A floor robot must see a stair edge before it gets there. This piece holds one infrared distance sensor under the robot's steel floor plate, aimed outward.

Datum: a point on the plate's underside, 70 mm above the floor. The sensor's mounting face passes 8 mm below it and is tilted 22° outward. The plate is 4 mm thick, ends 11 mm outward of the datum, and has two M3 threads 12 mm apart, 11 mm inward of it. At two of the robot's six sensors, the head of an M8 screw also stands under the plate, 14 mm across and 4.4 mm high. Its centre is 13.1 mm inward of the datum and 21.9 mm to one side, on opposite sides at the two places, and its 9 mm hole lets it sit 0.5 mm off. At two other sensors such a head stands 9.8 mm inward and 30 mm to one side, again on opposite sides and with the same play.

The sensor weighs 4 g. Its body is 29.5 × 13 mm, with 3 mm thick ears 44.5 mm long overall and 3.2 mm holes 37 mm apart. Screwdrivers reach everything from below. Expect damp, disinfectant and vibration. We need 1,200 a year.

The sensor weighs almost nothing, so the angle matters and strength doesn't. From 62 mm up, a 22° tilt moves the spot on the floor 62 × tan 22° = 25 mm outward.

I print it in PA12 powder. The slope, the tab and holes at two angles then come in one piece without tooling, and PA12 takes thread-forming screws.

The block is 45 × 12 mm, enough to back the sensor's ears. It is 5.6 mm high on the outer side and 10.4 mm on the inner. Two 2.3 mm holes stand square to the slope for 2.9 mm tapping screws.

A 3 mm tab reaches 15.5 mm inward with two 3.4 mm holes. An M3 head there clears the block by 2 mm, so the wedge can be unscrewed with its sensor in place.

The M8 head at 30 mm clears the block's corner by √(7.5² + 3.8²) − 7 = 1.4 mm. The one at 21.9 mm would have only 13.1 − 7 − 6 = 0.1 mm to a straight inner side, and the screw can sit 0.5 mm off. So both ends of that side have a round recess, 16 mm across about the head's centre and 5 mm down from the plate. It gives the head 1 mm all round, and leaves 1.2 mm of wall to the sensor's screw hole, which leans that way.

The part in OpenSCAD (millimetres):

```openscad
// Sensor wedge.

$fn = 96;
eps = 0.01;

CLEAR_3 = 3.4;  // clearance hole, M3
DROP_PITCH = 37;
DROP_TILT = 22;
DROP_DOWN = 8;
WEDGE_L = 45;
WEDGE_W = 12;
WEDGE_TAB = [20, 15.5, 3];
WEDGE_SCREW_X = 6;
WEDGE_SCREW_Y = 11;
// an M8 head under the plate, on either side, and the recess that clears it
HEAD_AT = [21.9, 13.1];
RECESS_D = 16;
RECESS_DEEP = 5;

rise = WEDGE_W / 2 * tan(DROP_TILT);

module either_side(x, y) {
    for (side = [-1, 1])
        translate([side * x, y, 0]) children();
}

module pierce(d, length = 20) {
    cylinder(d = d, h = length, center = true);
}

module bore(d, depth) {
    translate([0, 0, -depth]) cylinder(d = d, h = depth + eps);
}

module wedge_face() {
    translate([0, 0, -DROP_DOWN]) rotate([180 - DROP_TILT, 0, 0]) children();
}

module wedge() {
    difference() {
        union() {
            rotate([90, 0, 90])
                linear_extrude(WEDGE_L, center = true)
                    polygon([
                        [-WEDGE_W / 2, 0],
                        [-WEDGE_W / 2, rise - DROP_DOWN],
                        [WEDGE_W / 2, -rise - DROP_DOWN],
                        [WEDGE_W / 2, 0]
                    ]);
            translate([-WEDGE_TAB.x / 2, 0, -WEDGE_TAB.z]) cube(WEDGE_TAB);
        }
        either_side(WEDGE_SCREW_X, WEDGE_SCREW_Y) pierce(CLEAR_3);
        // half of each cylinder lies below the plate
        either_side(HEAD_AT.x, HEAD_AT.y) pierce(RECESS_D, 2 * RECESS_DEEP);
        wedge_face() either_side(DROP_PITCH / 2, 0) bore(2.3, 2 * DROP_DOWN);
    }
}

wedge();
```
